We need a long, slim gripper finger for lifting vials out of trays. Two identical fingers face each other, turned by 180°, and their soft tips meet at x = 0 when shut. z = 0 is 0.5 mm above the gripper's cover.

The finger mounts on a sliding pad centred at x = 0, y = 12.5: 19 mm long in x, 7 mm wide, top at z = 0.8, with two M4 threads 11.5 mm apart in x. The gripping centre is at y = 0, so you must get from there to the pad without touching the other finger.

A silicone sleeve with 1 mm walls pushes onto the end. Leave only 0.8 mm for its front wall, so that the shut tips press together. Its pocket is 8.6 x 4.1 mm and 34.5 mm deep, and its tip should reach z = 110. Some users will want a rigid tip fixed to the back instead. The grip is 130 N, at worst at the very tip. Splashes and wiping. 8,000 a year.

The pad lies beside the gripping centre and on the closing plane, so the foot has an ear that reaches past the other finger. It starts at y = 9, 2 mm clear of the other blade. The foot is 11 mm thick, with a 0.8 mm rebate against the pad's flank.

The blade is 14 mm wide and 7.2 mm thick, and its inner face runs through without a step, because a grip stretches that side. It keeps the foot's full depth up to z = 14, past the ear. The tongue is 9 x 4.5 mm, so the sleeve stretches 0.4 mm over it. At its root 130 N × 38 mm / 30.4 mm³ gives about 163 MPa.

That, and the load in the ear's 2 mm fillets, which is still to be tested, call for 7075-T6. The part is milled from bar on three sides and anodised. A dowel hole and an M2.5 thread in the back take rigid tips.

The part in FreeCAD (millimetres):

```python
"""Finger."""

import math
import FreeCAD as App
import Part
from FreeCAD import Vector

CLEAR = {2.5: 2.9, 3: 3.4, 4: 4.5, 5: 5.5, 6: 6.6, 8: 8.5}
PAD_WIDTH = 7
PAD_Y = 12.5
PAD_SCREWS = 11.5
PAD_REBATE = 0.8
FOOT, FOOT_DEPTH, FINGER_LENGTH, FINGER_WIDTH, FINGER_DEPTH = 11, 12, 61, 14, 8
TONGUE = 34
TONGUE_WIDTH = 9
TONGUE_DEPTH = 4.5
TIP_WALL = 0.8
BLADE_PIN, BLADE_PIN_Z, BLADE_SCREW_Z = 2.5, FOOT + 10, FOOT + FINGER_LENGTH - 10  # a dowel hole and a screw in the finger's back take rigid tips
FOOT_EDGE, EAR, FINGER_FILLET, BACK_FILLET = 16.5, 10, 1.6, 2
HEEL, EAR_FILLET, PAD_FLANK = 14, 2, PAD_Y - PAD_WIDTH / 2  # the blade keeps the foot's depth until it is past the ear

X, Y, Z = Vector(1, 0, 0), Vector(0, 1, 0), Vector(0, 0, 1)


def sketch(corners, right, up):
    """A face from a closed outline, drawn along the axes right and up. A corner may end in the radius that rounds it."""
    points = [right * c[0] + up * c[1] for c in corners]
    steps = []
    for k, corner in enumerate(corners):
        here = points[k]
        if len(corner) == 2:
            steps.append((here, None, here))
            continue
        radius = corner[2]
        back = (points[k - 1] - here).normalize()
        on = (points[(k + 1) % len(points)] - here).normalize()
        half = back.getAngle(on) / 2
        leg = radius / math.tan(half)
        middle = here + (back + on).normalize() * (radius / math.sin(half) - radius)
        steps.append((here + back * leg, middle, here + on * leg))
    edges = []
    for k, (start, middle, end) in enumerate(steps):
        edges.append(Part.makeLine(steps[k - 1][2], start))
        if middle is not None:
            edges.append(Part.Arc(start, middle, end).toShape())
    return Part.Face(Part.Wire(edges))


def extrude_both(face, way):
    return face.translated(way * -1).extrude(way * 2)


def make_finger():
    """Its inner face, which a grip stretches, runs through without a step; the ear of its foot reaches past the other finger to its own sliding pad."""
    step, end, back = FOOT + FINGER_LENGTH - BACK_FILLET, FOOT + FINGER_LENGTH + TONGUE, TIP_WALL + TONGUE_DEPTH
    side = [(-EAR, 0), (FOOT_DEPTH, 0), (FOOT_DEPTH, HEEL), (FINGER_DEPTH, HEEL, BACK_FILLET), (FINGER_DEPTH, step), (back, step, BACK_FILLET),
            (back, end), (-EAR, end)]
    beside_ear = [(-EAR, -FINGER_WIDTH), (TIP_WALL, -FINGER_WIDTH), (TIP_WALL, PAD_FLANK, EAR_FILLET), (-EAR, PAD_FLANK)]
    finger = extrude_both(sketch(finger_outline(), Y, Z), X * (FOOT_DEPTH + 1))
    finger = finger.common(extrude_both(sketch(side, X, Z), Y * (FOOT_EDGE + 1)))
    finger = finger.cut(sketch(beside_ear, X, Y).extrude(Z * end))
    # the rebate lies against the pad's flank, and runs out under the ear
    finger = finger.cut(Part.makeBox(3 * FOOT_DEPTH, FOOT_EDGE, PAD_REBATE, Vector(-1.5 * FOOT_DEPTH, PAD_FLANK, 0)))
    finger = finger.cut(Part.makeBox(EAR, PAD_WIDTH, PAD_REBATE, Vector(-EAR, PAD_FLANK - PAD_WIDTH / 2, 0)))
    for x in (-PAD_SCREWS / 2, PAD_SCREWS / 2):
        finger = finger.cut(Part.makeCylinder(CLEAR[4] / 2, FOOT, Vector(x, PAD_Y, 0)))
    finger = finger.cut(Part.makeCylinder(BLADE_PIN / 2, BLADE_PIN, Vector(FINGER_DEPTH, 0, BLADE_PIN_Z), Vector(-1, 0, 0)))
    finger = finger.cut(Part.makeCylinder(2.5 / 2, FINGER_DEPTH, Vector(FINGER_DEPTH, 0, BLADE_SCREW_Z), Vector(-1, 0, 0)))
    return finger.removeSplitter()


def finger_outline():
    half, tongue, neck = FINGER_WIDTH / 2, TONGUE_WIDTH / 2, FOOT + FINGER_LENGTH
    return [(-half, 0), (FOOT_EDGE, 0), (FOOT_EDGE, FOOT), (half, FOOT, EAR_FILLET), (half - 1, neck - 3), (tongue, neck - 1, FINGER_FILLET),
            (tongue, neck + TONGUE, 1), (-tongue, neck + TONGUE, 1), (-tongue, neck - 1, FINGER_FILLET), (1 - half, neck - 3), (-half, FOOT)]


result = make_finger()
Part.show(result)
```
